This part carries a robot elbow's torque, up to 36 Nm, from its gear to the forearm. Take the gear's end face as zero and count outward; angles run counterclockwise as seen from the gear. The gear's turning ring has a 56 mm collar behind that face and eight M3 threads on a 50 mm circle, from 0°; their screws are 8 mm long and are tightened from outside to 3 kN. The forearm's socket is bored 68 mm from 1 to 7.7, with eight radial M3 screws at 4.4, from 22.5°, whose tips reach in to radius 28.35, and a fixed 3 mm dowel at 4.4 and 10° that reaches in to radius 31.4. A still ring, bored 68.3 mm, surrounds the part from 0.75 outward to 3.5 inward. On the axis it holds a pressed-in 9 mm tube and, on the gear's side, a grease seal 19 mm across and 3 mm wide. Yearly need: 2,500.

The gear's ring and the forearm's socket share one axis, so a single turned disc of 6061 can centre both. It is 67.96 mm across, which slides into the socket and clears the still ring by 0.17 mm all round.

On the gear's side a rim 2.5 mm high, bored 56.04 mm, centres the collar. The eight axial screws carry the torque by friction: 8 × 3,000 N × 0.15 × 0.025 m = 90 Nm, against 36. Their heads sink into counterbores 3.5 mm deep, clear of the outer face, and 4.2 mm of metal stays under them.

The radial threads are 7 mm deep, beyond the screws' tips, and lie halfway between the axial screws. A 3.2 mm slot, open at the outer face, slides over the dowel, so the forearm fits at one angle and parts freely.

The centre is bored 9 mm for the tube, with a 19 mm pocket, 3 mm deep, for the seal. Anodising finishes the disc.

CAD program (OpenSCAD, mm):

```openscad
// Elbow output flange. z = 0 is the gear's end face and z runs inward, so the brief's outward distances are negative here.

$fn = 96;
eps = 0.01;

PILOT_PLAY = 0.04;  // comes off a spigot, or a seat that is glued
LEAD_IN = 0.4;
GAP = 1;  // between a joint's housing and the lip that its flange carries
PITCH = 0.5;
CLEARANCE = 3.2;
CAP_HEAD = 5.5;  // ISO 4762: head
LINK_SCREW = 8;  // ISO 14581: length
LINK_RECESS = 5.6;  // the round recess above each countersink
LINK_LAND = 0.6;
LINK_DOWEL = 5;  // ISO 2338: length
LINK_DOWEL_AT = 10;  // one clocks each connection
DOWEL_SLOT_PLAY = 0.2;  // beside the dowel
DOWEL_SLOT_END = 0.5;  // beyond the dowel
SEAL_WIDTH = 3;
SEAL_SECTION = 3;
FLANGE_RIM = 2.5;
BAND_SEAT = 1;

// Light shaft
nose_d = 13;
tube_seat_d = 9;

// Elbow joint. Heights run inward from the gear's end face.
d = 75;
socket_d = 68;
lip = 6.7;
link_m = 3;
screws = 8;
flange_bolts = 8;
gear_m = 3;
spline_d = 56;
spline_pcd = 50;

r = d / 2;
seat_r = r - BAND_SEAT;
spigot_r = (socket_d - PILOT_PLAY) / 2;
flange = GAP + lip;
link_screw_z = -GAP - LINK_LAND - LINK_RECESS / 2;
dowel_floor_r = seat_r - 0.1 - LINK_DOWEL;
dowel_slot_depth = flange + link_screw_z + link_m / 2 + DOWEL_SLOT_END;

// Depth of the radial threads in a spigot.
link_thread = LINK_SCREW - (seat_r - socket_d / 2) + 1.5;

tube = tube_seat_d / 2;
seal = nose_d / 2 + SEAL_SECTION;
pilot = (spline_d + PILOT_PLAY) / 2;

// Diameter and depth of the flange's counterbores.
head = CAP_HEAD + 0.5;
sunk = gear_m + 0.5;

// A blind thread from z = 0 down, with its tap hole.
module tapped_hole(m, thread) {
    core = (m - PITCH) / 2;
    depth = thread + 3 * PITCH;
    rotate_extrude()
        polygon([
            [0, 0], [0, -depth - core / tan(59)], [core, -depth],
            [core, -thread], [m / 2, -thread], [m / 2, 0]
        ]);
}

// Open at the spigot's end, for the dowel that is pressed into the lip. A connection so fits one way only, and parts once its screws are out
module dowel_slot() {
    rotate([0, 0, LINK_DOWEL_AT])
        translate([0, 0, -flange - eps])
            linear_extrude(dowel_slot_depth + eps)
                hull()
                    for (x = [dowel_floor_r, r])
                        translate([x, 0])
                            circle(d = link_m + DOWEL_SLOT_PLAY);
}

module counterbore_hole() {
    translate([0, 0, -flange - eps]) {
        cylinder(d = CLEARANCE, h = flange + FLANGE_RIM + 2 * eps);
        cylinder(d = head, h = sunk + eps);
    }
}

module body() {
    rotate_extrude($fn = 288)
        polygon([
            [tube, -flange + LEAD_IN], [tube + LEAD_IN, -flange],
            [spigot_r - LEAD_IN, -flange], [spigot_r, -flange + LEAD_IN],
            [spigot_r, FLANGE_RIM - LEAD_IN], [spigot_r - LEAD_IN, FLANGE_RIM],
            [pilot + LEAD_IN, FLANGE_RIM], [pilot, FLANGE_RIM - LEAD_IN],
            [pilot, 0],
            [seal + LEAD_IN, 0], [seal, -LEAD_IN],
            [seal, -SEAL_WIDTH], [tube, -SEAL_WIDTH]
        ]);
}

difference() {
    body();

    for (k = [0 : flange_bolts - 1])
        rotate([0, 0, k * 360 / flange_bolts])
            translate([spline_pcd / 2, 0, 0])
                counterbore_hole();

    for (k = [0 : screws - 1])
        rotate([0, 0, (k + 0.5) * 360 / screws])
            translate([spigot_r + 1, 0, link_screw_z])
                rotate([0, 90, 0])
                    tapped_hole(link_m, link_thread + 1);

    dowel_slot();
}
```
